This ring is the fixed gear of a planetary stage and also a piece of the gearbox's outer wall. z runs back from its front end.

- Four planets, 24 straight teeth, module 1.5, 20° pressure angle, on a 36 mm radius. Their teeth lie between z = 0.5 and 23.6. Play at each mesh is 0.004 mm, half of it from this part.
- Front housing: 124 mm bore, joint face at z = 12. Rear housing: the same bore, 13 mm deep, joint face at z = 30. Both are 164 mm across.
- Eight M8 screws pass through on a 140 mm circle, the first at 22.5°, and two 8 mm dowels at 135° and 270°. The bores must do the centring, not the dowels.

The planets turn the ring with 700 N m at peak. Both joints must hold oil in and coolant out. 1,500 a year.

Planets of 24 teeth on a 36 mm radius call for 72 inner teeth. They are broached, which is quick and leaves fully rounded roots. Behind the 24 mm toothed length the bore opens to 114 mm, clear of the roots, so the broach cuts only what meshes.

The ring is turned from 42CrMo4 tube. Its teeth are nitrided, since a quench would move the flanks by more than the play allows.

Spigots of 123.97 mm, 12 mm long in front and 8 mm behind, are ground and centre the ring in both housings to within 0.015 mm, half their play. That is still too coarse for the teeth: so far off centre, a mesh would lose 2 x 0.015 x tan 20° = 0.011 mm of play, and it has 0.004. So the eight screws are tightened only after some turns of the gearbox's output, in which the planets centre the ring within the spigots' play. The dowel holes are 8.1 mm, so the dowels can't fight them. Each spigot has a groove for a 121 x 2 mm O-ring. The band between the housings is 18 mm wide and 164 mm across, flush with them, and painted because it is exposed.

The part in build123d (millimetres):

```python
"""Output ring gear."""

import math
from collections import namedtuple
from build123d import *

Gear = namedtuple("Gear", "module teeth shift helix backlash", defaults=(0, 0, 0))
Thread = namedtuple("Thread", "d pitch clearance head")
M8 = Thread(8, 1.25, 9, 13)


def radius(size):
    """The edge of a corner that is rounded; a plain number is a chamfer."""
    return -size


def pitch_d(gear):
    return gear.module * gear.teeth / math.cos(math.radians(gear.helix))


BREAK = 0.5
ROOT = radius(0.5)  # turned inside corner
PILOT_PLAY = 0.03  # off a spigot
RELIEF_W = 2
RELIEF_DEPTH = 0.6
CORD_GROOVE_W = 2.7
CORD_GROOVE_DEPTH = 1.5
PRESSURE_ANGLE, ROOT_BLEND = 20, 0.38  # DIN 867; the fillet at a tooth's root, in modules
Bearing = namedtuple("Bearing", "bore od width roller count")
OUTPUT_NEEDLE = Bearing(18, 24, 20, 3, 13)  # DIN 5405 needle cage K18x24x20: 26 kN static, against 6.5 kN at peak force
SUN_TEETH, PLANET_TEETH = 24, 24
RING_TEETH = SUN_TEETH + 2 * PLANET_TEETH
RING_FLANK = 1.05  # modules past the pitch circle; from there a ring gear's root is one arc of 0.41 module
Stage = namedtuple("Stage", "module backlash planets face needle washer_d window_w window_r window_floor back_cheek")
OUTPUT = Stage(1.5, 0.002, 4, 24, OUTPUT_NEEDLE, 28, 45, 5.5, 14, 6)


def ring_of(stage):
    return Gear(stage.module, RING_TEETH, backlash=-stage.backlash)  # its gaps are the teeth of this wheel


def ring_bore(stage):
    return stage.module * (RING_TEETH - 2)


BARREL_D = 164
RING_PILOT_D = 124
CASE_SCREWS, CASE_SCREW_CIRCLE, CASE_SCREW_START = 8, 140, 22.5
CASE_DOWEL_SLIP = 8.1
CASE_DOWEL_ANGLES = (135, 270)  # uneven, so that the housings go on one way only
BAND_W = 18
RING_FRONT, RING_BACK, RING_RELIEF_D, RING_CORD_FROM_END = 12, 8, 114, 2  # spigots
RING_L = RING_FRONT + BAND_W + RING_BACK
RING_SPIGOT_D = RING_PILOT_D - PILOT_PLAY
RING_OUTSIDE = [(RING_SPIGOT_D, 0, BREAK), (RING_SPIGOT_D, RING_FRONT), (BARREL_D, RING_FRONT, 0.3),
                (BARREL_D, RING_FRONT + BAND_W, 0.3), (RING_SPIGOT_D, RING_FRONT + BAND_W), (RING_SPIGOT_D, RING_L, BREAK)]
RING_INSIDE = [(ring_bore(OUTPUT), 0, BREAK), (ring_bore(OUTPUT), OUTPUT.face, BREAK), (RING_RELIEF_D, OUTPUT.face, ROOT), (RING_RELIEF_D, RING_L, BREAK)]
RING_CORD_Z = (RING_CORD_FROM_END, RING_L - RING_CORD_FROM_END - CORD_GROOVE_W)
RING_GROOVES = [*[(RING_PILOT_D - 2 * CORD_GROOVE_DEPTH, z, CORD_GROOVE_W) for z in RING_CORD_Z],
                *[(RING_PILOT_D - RELIEF_DEPTH, z, RELIEF_W) for z in (RING_FRONT - RELIEF_W, RING_FRONT + BAND_W)]]


def polar(r, degrees):
    return r * math.cos(math.radians(degrees)), r * math.sin(math.radians(degrees))


def bolt_circle(d, count, start=0):
    return [polar(d / 2, start + 360 * k / count) for k in range(count)]


def half_section(outside, inside, grooves=()):
    """The sketch of a turned piece, with its chamfers, radii and grooves."""
    corners = [*outside, *reversed(inside)]
    with BuildSketch(Plane.XZ) as section:
        Polygon(*[(d / 2, z) for d, z, *_ in corners], align=None)
        for d, z, edge in (c for c in corners if len(c) == 3):
            corner = section.vertices().sort_by_distance((d / 2, z, 0))[0]
            chamfer(corner, edge) if edge > 0 else fillet(corner, -edge)
        for floor, z, width, *rounded in grooves:
            inner = min(abs(c[0] - floor) for c in inside) < min(abs(c[0] - floor) for c in outside)
            with Locations((floor / 2, z)):
                (RectangleRounded if rounded else Rectangle)(2, width, *rounded, align=(Align.MAX if inner else Align.MIN, Align.MIN), mode=Mode.SUBTRACT)
    return section.sketch


def flank(gear, addendum, dedendum, steps=4):
    """An involute from root to tip, as (radius, degrees from the middle of the tooth)."""
    r, normal = pitch_d(gear) / 2, math.radians(PRESSURE_ANGLE)
    across = math.atan(math.tan(normal) / math.cos(math.radians(gear.helix)))
    base = r * math.cos(across)
    half = (math.pi / 2 + 2 * gear.shift * math.tan(normal)) / gear.teeth - gear.backlash / (2 * r) + math.tan(across) - across
    root, tip = r + gear.module * (gear.shift - dedendum), r + gear.module * (gear.shift + addendum)
    first, last = (math.sqrt((max(x, base) / base) ** 2 - 1) for x in (root, tip))
    rolls = [math.sqrt(first**2 + (last**2 - first**2) * k / steps) for k in range(steps + 1)]
    return root, [(base * math.hypot(1, t), math.degrees(half - t + math.atan(t))) for t in rolls]


def crest(gear, addendum, steps=2):
    """One arc that runs on from the flanks of a tooth and rounds it off, as points (x, y) from -y to +y."""
    r, half = flank(gear, addendum, 1)[1][-1]
    x, y = polar(r, half)
    lean = math.acos(pitch_d(gear) / 2 * math.cos(math.radians(PRESSURE_ANGLE)) / r) - math.radians(half)
    size, sweep = y / math.cos(lean), math.pi / 2 - lean
    turns = [sweep * (2 * k / steps - 1) for k in range(steps + 1)]
    return [(x + size * (math.cos(t) - math.sin(lean)), size * math.sin(t)) for t in turns]


def gear_outline(gear, addendum=1.1, dedendum=1.25, rounded=False):
    """All teeth of a wheel, one of them on +x; here they are the ring's gaps, and the ring's turned bore gives the tips of its own teeth."""
    root, side = flank(gear, addendum, dedendum)
    step, foot, (tip, land) = 360 / gear.teeth, side[0][1], side[-1]
    toe = foot + math.degrees(ROOT_BLEND * gear.module / root) if side[0][0] > root else foot
    with BuildLine() as tooth:
        for way in (-1, 1):
            points = [polar(r, way * a) for r, a in side]
            if gear.teeth < RING_TEETH:
                Spline(*points)
            else:  # so large a wheel's involute is one arc within 3 microns
                ThreePointArc(points[0], points[2], points[-1])
            if toe > foot:
                Bezier(points[0], polar(root, way * foot), polar(root, way * toe), weights=[1, 0.55, 1])
        ThreePointArc(*(crest(gear, addendum) if rounded else (polar(tip, -land), (tip, 0), polar(tip, land))))
        ThreePointArc(polar(root, toe), polar(root, step / 2), polar(root, step - toe))
    outline = Face(Wire([edge.rotate(Axis.Z, k * step) for k in range(gear.teeth) for edge in tooth.edges()]))
    return outline if outline.normal_at().Z > 0 else -outline


def ring_gaps(stage):
    """What the broach takes out of a ring gear; it leaves a tooth on +x."""
    return gear_outline(ring_of(stage), RING_FLANK, dedendum=1.1, rounded=True).rotate(Axis.Z, 180 / RING_TEETH)


def back_face(z):
    return Plane.XY.offset(z)


CASE_SCREW_SPOTS = bolt_circle(CASE_SCREW_CIRCLE, CASE_SCREWS, CASE_SCREW_START)
CASE_DOWEL_SPOTS = [polar(CASE_SCREW_CIRCLE / 2, angle) for angle in CASE_DOWEL_ANGLES]

with BuildPart() as ring:
    revolve(half_section(RING_OUTSIDE, RING_INSIDE, RING_GROOVES), axis=Axis.Z)
    with Locations(back_face(RING_L)):
        with Locations(*CASE_SCREW_SPOTS):
            Hole(M8.clearance / 2)
        with Locations(*CASE_DOWEL_SPOTS):
            Hole(CASE_DOWEL_SLIP / 2)
    extrude(ring_gaps(OUTPUT), amount=RING_L, clean=False, mode=Mode.SUBTRACT)

result = ring.part
```
